Two proximity switches watch the jaws of a clamping block. Design the piece that holds both and lets each be set along the jaws by 4 mm either way; 500 are needed a year.

Datum: centre of the floor of a pocket in the block's side. The pocket is 77.8 mm long and 11.8 mm high with round ends, and has an M5 thread at its centre. The switches stand at 22.5 mm to each side, square to the floor, and pass on into the block. Their barrels are threaded M5 x 0.5. On each barrel sits a tapped clamping piece, 12 x 8 x 5 mm with round ends, which must not turn or press on the pocket's floor. A nut and a 10 mm washer pull from outside. Expect coolant and only light forces.

The plate fills the pocket with 0.1 mm of play all round, so the pocket locates it and one M5 screw through a 5.5 mm hole holds it.

Each switch passes through a slot 5.3 mm wide that gives 8 mm of travel. Behind each slot is a recess 20.3 x 8.3 mm. Its sides stop the 8 mm clamping piece from turning, and its length lets the piece travel with the switch. At 5.3 mm deep it keeps the piece 0.3 mm off the pocket's floor.

The plate is 6.4 mm thick, which leaves a 1.1 mm web for the nut to clamp. That is thin, but the forces are light and the web is steel. Slots and blind recesses call for milling; C45 is blackened afterwards.

CAD program (CadQuery, mm):

```python
"""Retaining plate. Its back, with the recesses of the clamping pieces, is z = 0."""

import cadquery as cq

SWITCH_X = 22.5
SWITCH_TRAVEL = 8
PLATE_L = 77.6
PLATE_H = 11.6
PLATE_T = 6.4
PLATE_HOLE = 5.5
PLATE_SLOT = 5.3
SUPPORT_L, SUPPORT_H, SUPPORT_T, SUPPORT_GAP = 12, 8, 5, 0.3

plate = (
    cq.Workplane("XY")
    .slot2D(PLATE_L, PLATE_H)
    .extrude(PLATE_T)
)
hole = cq.Workplane("XY").circle(PLATE_HOLE / 2).extrude(PLATE_T)
slots = (
    cq.Workplane("XY")
    .pushPoints([(-SWITCH_X, 0), (SWITCH_X, 0)])
    .slot2D(SWITCH_TRAVEL + PLATE_SLOT, PLATE_SLOT)
    .extrude(PLATE_T)
)
recesses = (
    cq.Workplane("XY")
    .pushPoints([(-SWITCH_X, 0), (SWITCH_X, 0)])
    .slot2D(SUPPORT_L + SWITCH_TRAVEL + SUPPORT_GAP, SUPPORT_H + SUPPORT_GAP)
    .extrude(SUPPORT_T + SUPPORT_GAP)
)

result = plate.cut(hole).cut(slots).cut(recesses)
```
